Design the bed under a press's sliding table. It passes 8 kN, centred at (0, 242), from four ball carriages into the frame. 200 a year.

x is from the middle, y from the cabinet's front, z from the bed's underside. Below lie the frame's seat, x ±98, y 165 to 430, with four M12 bolts coming up 12 mm at (±45, 200 and 395), and a deck with M10 bolts at (±170, 200 and 480). The frame's column fills x ±98 behind y = 430.

The carriages, 32 x 58.8 mm, stand at (±125, 175 and 295), each with M3 threads 4 mm deep on a 25 mm square underneath. Their rails' seats are at z = 23 and the stack is 16 mm high; the rails reach y = 530. The table's underside is at z = 17, and runners hang under its sides to z = 1, from x = ±213 outwards. Its front bar stops against the bed at y = 90. A 16 mm screw head hangs from it to z = 7 at (0, 400), travels 200 mm forward and meets a 20 mm round buffer at (0, 182). An M10 detent goes at (195, 160).

The stack leaves 7 mm under the carriages, while the M12 bolts want 12 mm of thread. So I take 15.88 mm S235 plate and mill two channels, 34 mm wide, down to a 7 mm floor. They run the full length because the rails pass through them.

A rear carriage carries 2.2 kN, 17 mm from the channel's inner edge. On its own 58.8 mm of floor that is 2,230 x 17 / 480 = 79 MPa, without any help from the steel beside it or the deck below. M3 countersunk screws come up through the floor.

The plate is 420 mm wide and runs from y = 90 to 525, with a notch that clears the column by 3 mm. A through slot 20.1 mm wide lets the screw head travel, and its round front end seats the buffer.

The channels leave 1 mm on each side of a carriage, so its screws alone set its line. The carriages' seats, their screw holes and the front edge are therefore machined in one set-up, so the table runs square to the face that stops it. The countersinks then follow these holes from below. The remaining holes are drilled and tapped through.

The part in OpenSCAD (millimetres):

```openscad
// Bed.

$fn = 96;
eps = 0.01;

PLATE_5_8 = 15.88;
CLEAR_3 = 3.4;  // ISO 273 clearance hole
SINK = 2.24;  // ISO 10642 head, in thread diameters
FIT = 0.1;

function grid(xs, ys) = [for (x = xs, y = ys) [x, y]];
function corners(dx, dy) = grid([-dx, dx], [-dy, dy]);
function about(centre, points) = [for (p = points) centre + p];

FRAME_HALF = 98;
THROAT_Y = 430;
BED_HALF = 210;
BED_Y = 90;
BED_END = 525;
BED_T = PLATE_5_8;
BASE_BOLTS = grid([-45, 45], [200, 395]);
DECK_BOLTS = grid([-170, 170], [200, 480]);
TABLE_TRAVEL = 200;
SLIDE_X = 125;
CARRIAGE_W = 32;
CARRIAGE_YS = [175, 295];
CARRIAGE_HOLES = corners(12.5, 12.5);
CHANNEL_W = CARRIAGE_W + 2;
BED_FLOOR = 7;
CARRIAGES = grid([-SLIDE_X, SLIDE_X], CARRIAGE_YS);
CARRIAGE_SCREWS = [for (centre = CARRIAGES) each about(centre, CARRIAGE_HOLES)];
STOP_AT = [0, 400];
STOP_HEAD = 16;
DETENT_AT = [195, 160];
BUMPER_D = 20;
BUMPER_AT = [STOP_AT[0], STOP_AT[1] - TABLE_TRAVEL - (STOP_HEAD + BUMPER_D) / 2];
STOP_SLOT = BUMPER_D + FIT;
STOP_RUN = 222;

module throat() {
    translate([-(FRAME_HALF + 3), THROAT_Y - 3, -eps])
        cube([2 * (FRAME_HALF + 3), BED_END - THROAT_Y + 3 + eps, BED_T + 2 * eps]);
}

module channels() {
    for (x = [-SLIDE_X, SLIDE_X])
        translate([x - CHANNEL_W / 2, BED_Y - eps, BED_FLOOR])
            cube([CHANNEL_W, BED_END - BED_Y + 2 * eps, BED_T - BED_FLOOR + eps]);
}

module holes(points, d) {
    for (p = points)
        translate([p[0], p[1], -eps])
            cylinder(h = BED_T + 2 * eps, d = d);
}

// 90 degree countersinks, open at the underside
module countersinks(points, d) {
    for (p = points)
        translate([p[0], p[1], -eps])
            cylinder(h = d / 2 + eps, r1 = d / 2 + eps, r2 = 0);
}

module stop_slot() {
    translate([0, 0, -eps])
        linear_extrude(BED_T + 2 * eps)
            hull()
                for (y = [0, STOP_RUN])
                    translate(BUMPER_AT + [0, y])
                        circle(d = STOP_SLOT);
}

module bed() {
    difference() {
        translate([-BED_HALF, BED_Y, 0])
            cube([2 * BED_HALF, BED_END - BED_Y, BED_T]);
        throat();
        channels();

        holes(CARRIAGE_SCREWS, CLEAR_3);
        countersinks(CARRIAGE_SCREWS, SINK * 3);

        stop_slot();  // its front end seats the table's buffer
        holes(BASE_BOLTS, 12);
        holes(concat(DECK_BOLTS, [DETENT_AT]), 10);
    }
}

bed();
```
